Nine small slides in a positioner each need a moving inner rail; one design must serve all, 720 a year. Datum: middle of the rail's underside, x along the stroke, mm.
- Rollers 1.5 across run crossed on both sides, centred at y ±4.25, z 2. The outer rails' faces are at y ±4.4, with 0.2 thick cages between. Length 30.
- A carriage sits on top at z 4. It has 2 mm dowels at (±10, -1.85), reaching 1.2 down, and takes M1.6 screws from below at (±10, 1.85).
- Underneath, a friction strip 1.6 wide is glued at y -0.6 and pressed up with 17.5 N. A glass scale, 29 x 2.6 x 0.5, lies along the -y edge, its face at z -0.2.
- M1.6 screws in both ends, at y ±1.9, z 2, retain the cages.
- A 1.5 key must pass at (7.1, 1.5) to an M3 screw above, which needs 1 of room to back out.
- Straight running to micrometres.

Putting both grooves in one bar means they are ground parallel once, and no fitter has to align two rails. It is 8.2 wide, which leaves 0.3 to each outer rail for the 0.2 cage.

The rollers need hard flanks, so I use 420 stainless. It is milled, reamed and tapped soft; the whole bar is vacuum-hardened and tempered to 55 HRC, since only 0.3 of steel stands between the screws' counterbores and the flanks, too little to heat the grooves alone; then seat, underside, rebate and all four flanks are ground. A 0.4 relief in each groove's root lets the wheel run out, and flares at the ends lead the rollers in.

One dowel hole is round, the other a slot 2.4 x 2.02, so pitch errors do not strain the rail. The screws are counterbored from below and stay open beside the strip.

The scale lies in a rebate 0.3 deep, whose edge locates it. For the key there is a 1.9 hole, with a recess 3.2 across and 1 deep on top. It goes in every rail, so there is only one part to stock.

The model, in CadQuery:

```python
"""Centre rail."""

import math
import cadquery as cq

PITCH = {1.6: 0.35, 2: 0.4, 2.5: 0.45, 3: 0.5, 4: 0.7}
CLEARANCE = {1.6: 1.8, 2: 2.2, 3: 3.4, 6: 6.6}
DRILL_ANGLE = 140
SLIDE_L = 30
SLIDE_W = 17
RAIL_W, RAIL_H, RAIL_PITCH = 4.1, 4, 10
RAIL_HOLE_Y, RAIL_BORE_D, RAIL_BORE_DEPTH = 1.85, 3.2, 1.3
END_SCREW_Y = 1.9
END_TAP = (2.4, 3)
ROLLER_D = 1.5
ROLLER_Y = SLIDE_W / 4
RELIEF_W, RELIEF_Y, VEE_FLARE_D = 0.4, 3.1, 2.16  # run-out for the grinding wheel, and a flare at each end for the rollers
DOWEL_DRILL = 1.8
DOWEL_SLIP = 2.01
DOWEL_SLOT_L, DOWEL_SLOT_W = 2.4, 2.02  # one dowel of each pair stands in a slot, which takes 0.2 of error in their pitch
RAIL_DOWEL_HOLE = (1.4, 1.9)
SCALE_W = 2.6
SCALE_SINK = 0.3
RADIAL_R, TANGENT_R = 38, 44.5
DRIVE_Y = -0.6
PAD_X = 1.5
KEY_HOLE_D = 1.9
KEY_RECESS_DEPTH = 1
SCALE_Y = SCALE_W / 2 - RAIL_W
CENTRE_SCREWS, CENTRE_DOWELS = ([(x, y) for x in (-RAIL_PITCH, RAIL_PITCH)] for y in (RAIL_HOLE_Y, -RAIL_HOLE_Y))
TONGUE_Y = TANGENT_R - RADIAL_R
RAIL_KEY_HOLE = (TONGUE_Y - DRIVE_Y, PAD_X)


def stepped_hole(d, depth, drill_d, drill_depth):
    """A bore with a drilled hole below it, down from the origin."""
    point = drill_d / 2 / math.tan(math.radians(DRILL_ANGLE / 2))
    return (
        cq.Workplane("XZ")
        .polyline([
            (0, 0),
            (d / 2, 0),
            (d / 2, -depth),
            (drill_d / 2, -depth),
            (drill_d / 2, -drill_depth),
            (0, -drill_depth - point),
        ])
        .close()
        .revolve(360, (0, 0), (0, 1))
    )


def tapped(m, thread, drill):
    return stepped_hole(m, thread, m - PITCH[m], drill)


def reamed(d, ream, drill):
    return stepped_hole(d, ream, DOWEL_DRILL, drill)


def cut_grooves(body):
    """The rollers' vee in each of a rail's faces, with the relief in its root and a flare at each end."""
    flare_r = VEE_FLARE_D / 2
    flare = cq.Workplane(
        obj=cq.Solid.makeCone(
            0, flare_r, flare_r,
            pnt=cq.Vector(SLIDE_L / 2, RAIL_W - flare_r, RAIL_H / 2),
            dir=cq.Vector(0, 1, 0),
        )
    )
    relief = cq.Workplane("XY").box(SLIDE_L, RAIL_W - RELIEF_Y, RELIEF_W).translate((0, (RAIL_W + RELIEF_Y) / 2, RAIL_H / 2))
    vee = (
        cq.Workplane("XY")
        .box(SLIDE_L, ROLLER_D, ROLLER_D)
        .rotate((0, 0, 0), (1, 0, 0), 45)
        .translate((0, ROLLER_Y, RAIL_H / 2))
    )
    for tool in (flare, flare.mirror("YZ"), relief, vee):
        body = body.cut(tool).cut(tool.mirror("XZ"))
    return body


rail = cq.Workplane("XY").box(SLIDE_L, 2 * RAIL_W, RAIL_H, centered=(True, True, False))
rail = rail.cut(
    cq.Workplane("XY").box(SLIDE_L, SCALE_W, SCALE_SINK, centered=(True, True, False)).translate((0, SCALE_Y, 0))
)
rail = cut_grooves(rail)

# end screws
for end in (-1, 1):
    end_hole = tapped(1.6, *END_TAP).rotate((0, 0, 0), (0, 1, 0), end * 90)
    for side in (-1, 1):
        rail = rail.cut(end_hole.translate((end * SLIDE_L / 2, side * END_SCREW_Y, RAIL_H / 2)))

# centre screws, from below, where the workplane's y is reversed
rail = (
    rail.faces("<Z")
    .workplane(origin=(0, 0, 0))
    .pushPoints([(x, -y) for x, y in CENTRE_SCREWS])
    .cboreHole(CLEARANCE[1.6], RAIL_BORE_D, RAIL_BORE_DEPTH)
)

# dowels
rail = (
    rail.faces(">Z")
    .workplane(origin=(0, 0, RAIL_H))
    .pushPoints([CENTRE_DOWELS[0]])
    .slot2D(DOWEL_SLOT_L, DOWEL_SLOT_W)
    .cutBlind(-RAIL_DOWEL_HOLE[0])
)
rail = rail.cut(reamed(DOWEL_SLIP, *RAIL_DOWEL_HOLE).translate((*CENTRE_DOWELS[1], RAIL_H)))

# key
rail = (
    rail.faces(">Z")
    .workplane(origin=(0, 0, RAIL_H))
    .pushPoints([RAIL_KEY_HOLE])
    .cboreHole(KEY_HOLE_D, RAIL_BORE_D, KEY_RECESS_DEPTH)
)

result = rail
```
